- Strains steel chips from the coolant that runs off a milling machine's tray. One person must be able to lift it out by hand and empty it.
- It hangs in a slot of 380 x 45 mm in the tray's 2 mm floor. Heights count from that floor's upper face.
- Three such slots lie end to end with 40 mm of floor between them. Two baskets share each of these lands.
- A gutter runs underneath. Its floor is 20 mm below the datum at the highest place, and coolant must still flow along it.
- A pan's edge overhangs the tray from 3 mm behind the slot, so the basket has to come straight up.
- Up to 40 l/min may pass through one basket.
- It's wet with coolant all day, and chips are swept along the tray toward it.
- 1,200 are needed a year.

The basket has to pass 40 l/min, hold back chips and lift out without tools. I cut it from 1.5 mm DC01 sheet, fold it and powder coat it against the coolant. One flat blank gives floor, walls and hanging tabs, so only the handle is welded.

The body is 376 x 44 mm, which leaves 2 mm at each end of the slot and 0.5 mm at each side. It is 12 mm deep, so 8 mm stays free above the gutter's highest floor.

The floor has 45 slots of 3 x 26 mm, about 34 cm2 in all. 40 l/min then flows at 0.2 m/s, and needs roughly 5 mm of depth above the slots, less than the walls hold.

A 14 mm tab at each end rests 12 mm on the tray. Two neighbouring tabs leave 16 mm between them. They stand only 1.5 mm above the floor, so chips can be swept over them. The shallow depth has a price: the basket holds under 0.2 litres and needs frequent emptying.

Without a handle, the basket couldn't be lifted out by hand. Its tabs lie flat on the tray, its walls end level with the tray's floor and only 0.5 mm is free beside them, so fingers find no hold. The handle is a loop of 4 mm steel wire along the middle of the basket, welded to its floor before powder coating. Its legs are 44 mm to either side of mid-length, where they stand on the 5 mm webs between slots. Each is welded at its front and rear only, which keeps the slots open. The loop leaves 25 mm for the fingers above the tray's floor, and 84 mm between its legs. Long chips can catch on the legs and then have to be pulled off.

The model, in FreeCAD:

```python
"""Chip basket. Hangs in a slot of the tray by two tabs; z = 0 is the tray's floor."""

import FreeCAD as App
import Part
from FreeCAD import Vector

TRAY_SLOT_Y = (-458, -413)
TRAY_SLOT_L = 380
BASKET_T, BASKET_DEPTH, BASKET_TAB, BASKET_SLOT, BASKET_PITCH, BASKET_SLOTS = 1.5, 12, 14, (3, 26), 8, 45  # lift-out chip baskets
HANDLE_D, HANDLE_R, HANDLE_ROOM = 4, 10, 25  # the handle's wire, its corners, and the fingers' room above the tray's floor
HANDLE_X = 5.5 * BASKET_PITCH  # its legs stand on webs between slots


def box(x, y, z):
    """A box from three spans."""
    return Part.makeBox(x[1] - x[0], y[1] - y[0], z[1] - z[0], Vector(x[0], y[0], z[0]))


def bend(a, b, metal, centre, axis):
    """A quarter turn of the sheet from its edge a-b; the sheet lies toward `metal`."""
    edge = Part.Face(Part.makePolygon([a, b, b + metal, a + metal, a]))
    return edge.revolve(centre, axis, 90)


end = TRAY_SLOT_L / 2 - 2
half = (TRAY_SLOT_Y[1] - TRAY_SLOT_Y[0]) / 2 - 0.5
floor = -BASKET_DEPTH
wide, long = BASKET_SLOT
t = BASKET_T
back = 2 * t  # outside radius of the bends, inside radius t
tab_y = half - t - 0.5
flat_x, flat_y = end - back, half - back  # the floor's flat stops short of its bends

# one side wall, and one end wall with its tab
half_basket = [
    bend(Vector(-flat_x, flat_y, floor), Vector(flat_x, flat_y, floor), Vector(0, 0, t),
         Vector(0, flat_y, floor + back), Vector(1, 0, 0)),
    box((-end, end), (half - t, half), (floor + back, 0)),
    bend(Vector(flat_x, -flat_y, floor), Vector(flat_x, flat_y, floor), Vector(0, 0, t),
         Vector(flat_x, 0, floor + back), Vector(0, -1, 0)),
    box((end - t, end), (-tab_y, tab_y), (floor + back, -t)),
    bend(Vector(end, -tab_y, -t), Vector(end, tab_y, -t), Vector(-t, 0, 0),
         Vector(end + t, 0, -t), Vector(0, 1, 0)),
    box((end + t, end + BASKET_TAB), (-tab_y, tab_y), (0, t)),
]
other_half = [s.rotated(Vector(0, 0, 0), Vector(0, 0, 1), 180) for s in half_basket]
basket = box((-flat_x, flat_x), (-flat_y, flat_y), (floor, floor + t))
basket = basket.multiFuse(half_basket + other_half).removeSplitter()

# slots in the floor
r, straight, z = wide / 2, (long - wide) / 2, floor - 1
slot = Part.Face(Part.Wire([
    Part.LineSegment(Vector(r, -straight, z), Vector(r, straight, z)).toShape(),
    Part.Arc(Vector(r, straight, z), Vector(0, long / 2, z), Vector(-r, straight, z)).toShape(),
    Part.LineSegment(Vector(-r, straight, z), Vector(-r, -straight, z)).toShape(),
    Part.Arc(Vector(-r, -straight, z), Vector(0, -long / 2, z), Vector(r, -straight, z)).toShape(),
])).extrude(Vector(0, 0, t + 2))
slots = [slot.translated(Vector((i - (BASKET_SLOTS - 1) / 2) * BASKET_PITCH, 0, 0)) for i in range(BASKET_SLOTS)]

# wire handle, welded to the floor
wire, top = HANDLE_D / 2, HANDLE_ROOM + HANDLE_D / 2
knee, reach = top - HANDLE_R, HANDLE_X - HANDLE_R  # where each corner starts and ends
disc = Part.Face(Part.Wire([Part.makeCircle(wire, Vector(HANDLE_X, 0, knee), Vector(0, 0, 1))]))
half_handle = [
    Part.makeCylinder(wire, knee - floor - t, Vector(HANDLE_X, 0, floor + t)),
    disc.revolve(Vector(reach, 0, knee), Vector(0, -1, 0), 90),
]
handle = half_handle + [s.rotated(Vector(0, 0, 0), Vector(0, 0, 1), 180) for s in half_handle]
handle.append(Part.makeCylinder(wire, 2 * reach, Vector(-reach, 0, top), Vector(1, 0, 0)))

result = basket.cut(slots).multiFuse(handle)
Part.show(result)
```
